Purpose: to hold a worm in mesh with its wheel, in the drive that swings a rover's mast. Five a year.

The origin is on the worm's vertical axis, level with the wheel's axis. That axis is horizontal, 40 mm away, and runs along x.

- The housing mounts on an aluminium plate 6 mm thick, whose face is at x -20.
- The wheel is 67 mm across and 10 mm wide, centred on x 0.
- Two flanged radial bearings, 8 x 16 x 5 with an 18 x 1.1 flange, have their flange faces at heights ±18.9, toward the worm.
- Two thrust bearings, 19 mm across and 7 thick, have their outer faces at ±32. Shaft shoulder and nut press them inward.

At peak the worm pushes 480 N along its axis, either way, and 175 N away from the wheel. The 40 mm must return after the housing has been off. It runs in grease.

Both thrust directions have to end in one stiff piece, so I mill a C-shaped bracket from a block of 6061: a 6 mm web on the plate, and two 7 mm lugs with the worm between them.

The seats are reamed to 15.99 mm in line, through both lugs. The radial bearings go in from the inside. Outside, a recess 19.1 mm across and 2 deep centres each thrust washer.

The axis stands 14 mm off the web, so 480 N bends a lug's root with 480 x 14 / 180 mm³ = 37 MPa. Inner radii of 4.5 mm ease that corner and suit an ordinary cutter.

The wheel limits the block's thickness. At the lugs' inner faces, 20 mm up, its rim comes within 13.1 mm of the worm's axis. The block is 22 mm thick, which leaves 2.1 mm.

Two 3 mm dowels restore the centre distance; two M4 screws, 26 mm apart, only clamp.

CAD program (FreeCAD, mm):

```python
"""Worm housing, about the brief's origin: x as there, y up, z away from the wheel."""

import FreeCAD as App
import Part
from FreeCAD import Vector

MID_X = 16                         # with BODY_HALF and WORM_X it puts the plate's face at x -20
LEAD_IN = 0.3
NIP = 0.01                         # comes off the seat of a bearing or a dowel
DOWEL_D = 3
DOWEL_SLIP = 0.02
F688_OUTSIDE = 16
THRUST_D = 19
THRUST_WASHER_T = 2
X = Vector(1, 0, 0)
Y = Vector(0, 1, 0)


def ream(d, at, along, depth):
    """A bore with a lead-in at its mouth."""
    bore = Part.makeCylinder(d / 2, depth, at, along)
    mouth = Part.makeCone(d / 2 + LEAD_IN, d / 2, LEAD_IN, at, along)
    return bore.fuse(mouth)


def recess(d, at, along, depth):
    """A shallow seat with a lead-in and a flat floor."""
    return ream(d, at, along, depth)


BODY_HALF = 47
WORM_X = -11
HOUSING_T, HOUSING_BACK, HOUSING_FRONT, HOUSING_WEB = 22, MID_X - BODY_HALF - WORM_X, 11, 6
HOUSING_GAP, HOUSING_LUG, HOUSING_R = 20, 7, 4.5
HOUSING_END, THRUST_SEAT_D = HOUSING_GAP + HOUSING_LUG, THRUST_D + 0.1
HOUSING_SCREWS, HOUSING_DOWELS = [(0, -13), (0, 13)], [(-6, 0), (6, 0)]


def make_worm_housing():
    web = HOUSING_BACK + HOUSING_WEB
    length = HOUSING_FRONT - HOUSING_BACK
    housing = Part.makeBox(length, 2 * HOUSING_END, HOUSING_T,
                           Vector(HOUSING_BACK, -HOUSING_END, -HOUSING_T / 2))

    # The gap between the lugs, rounded where they meet the web
    gap = Part.makeBox(length, 2 * HOUSING_GAP, HOUSING_T,
                       Vector(web, -HOUSING_GAP, -HOUSING_T / 2))
    corners = [e for e in gap.Edges
               if abs(e.CenterOfMass.x - web) < 0.001
               and abs(abs(e.CenterOfMass.y) - HOUSING_GAP) < 0.001]
    housing = housing.cut(gap.makeFillet(HOUSING_R, corners))

    # Bearing seats, in line through both lugs
    housing = housing.cut(Part.makeCylinder((F688_OUTSIDE - NIP) / 2, 2 * HOUSING_END,
                                            Vector(0, HOUSING_END, 0), -Y))

    # M4 threads, at their full diameter
    for side, up in HOUSING_SCREWS:
        housing = housing.cut(Part.makeCylinder(4 / 2, HOUSING_WEB, Vector(HOUSING_BACK, up, side), X))
    for side, up in HOUSING_DOWELS:
        housing = housing.cut(ream(DOWEL_D + DOWEL_SLIP, Vector(HOUSING_BACK, up, side), X, HOUSING_WEB))

    for s in (-1, 1):
        housing = housing.cut(recess(THRUST_SEAT_D, Vector(0, s * HOUSING_END, 0),
                                     Vector(0, -s, 0), THRUST_WASHER_T))
    return housing.removeSplitter()


result = make_worm_housing()
Part.show(result)
```
